- Brings cold water through a hollow welding electrode to the inside of its cap; the water returns round the outside.
- Datum: the floor of the water space in the cap. All distances run back from it.
- From 2 to 36 mm: electrode shank, 6 mm bore. Behind it the rod, 10 mm bore.
- From 476.5 to 482.5 mm: a 4.6 mm bore in a copper block, which parts the inlet behind it from the return in front. The joint there must be tight.
- Flow 4 l/min at up to 6 bar. Water with inhibited glycol.
- Everything named moves together, 52 mm to and fro at each weld.
- 60 a year.

The tight place is the shank: feed and return share a 6 mm bore there. A tube 4.5 mm outside with a 0.25 mm wall gives 12.6 mm² inside and leaves 12.4 mm² round it, so neither way throttles the other. At 4 l/min both run at about 5.3 m/s. A thicker wall would take area from the feed.

Drawn brass comes in this size, bears the coolant and solders to copper. The solder closes the 0.05 mm gap in the block's 6 mm land, and the tube goes 1 mm past it.

The front end stops 4 mm short of the cap's floor, so the jet strikes the hot face and can turn back. That makes the tube 479.5 mm long. It is held at one end only; the shank's bore keeps the other near the middle. Two square saw cuts are all the work.

The model, in build123d:

```python
"""Cooling tube, along Z. The floor of the cap's water space is at z = 256, and the brief's distances run from there toward -Z."""

from build123d import *

STROKE = 52
FIXED_TIP = 318
ROD_TAIL = -183
CAP_SIZE = (13, 20)
CAP_SEAT = 8
COOLING = (4.5, 0.25)


def outline(points, plane=Plane.XY):
    """A face through corners (u, v); a third number rounds that corner, or chamfers it if it is negative."""
    with BuildSketch() as sketch:
        with BuildLine():
            Polyline([p[:2] for p in points], close=True)
        make_face()
        for u, v, size in (p for p in points if len(p) == 3):
            corner = sketch.vertices().sort_by_distance((u, v, 0))[0]
            fillet(corner, size) if size > 0 else chamfer(corner, -size)
    face = sketch.face()
    return plane * (face if face.normal_at().Z > 0 else -face)


def turn(points, mode=Mode.ADD):
    """Revolves corners (radius, z) about Z."""
    revolve(outline(points, Plane.XZ), Axis.Z, mode=mode)


def ring(inner, outer, z0, z1):
    turn([(inner, z0), (outer, z0), (outer, z1), (inner, z1)])


INLET_DEPTH = 48
COOLING_TUBE = ROD_TAIL - INLET_DEPTH + 3.5, FIXED_TIP - STROKE - CAP_SIZE[1] + CAP_SEAT - 2
ends = COOLING_TUBE

with BuildPart() as part:
    ring(COOLING[0] / 2 - COOLING[1], COOLING[0] / 2, *ends)

result = part.part
```
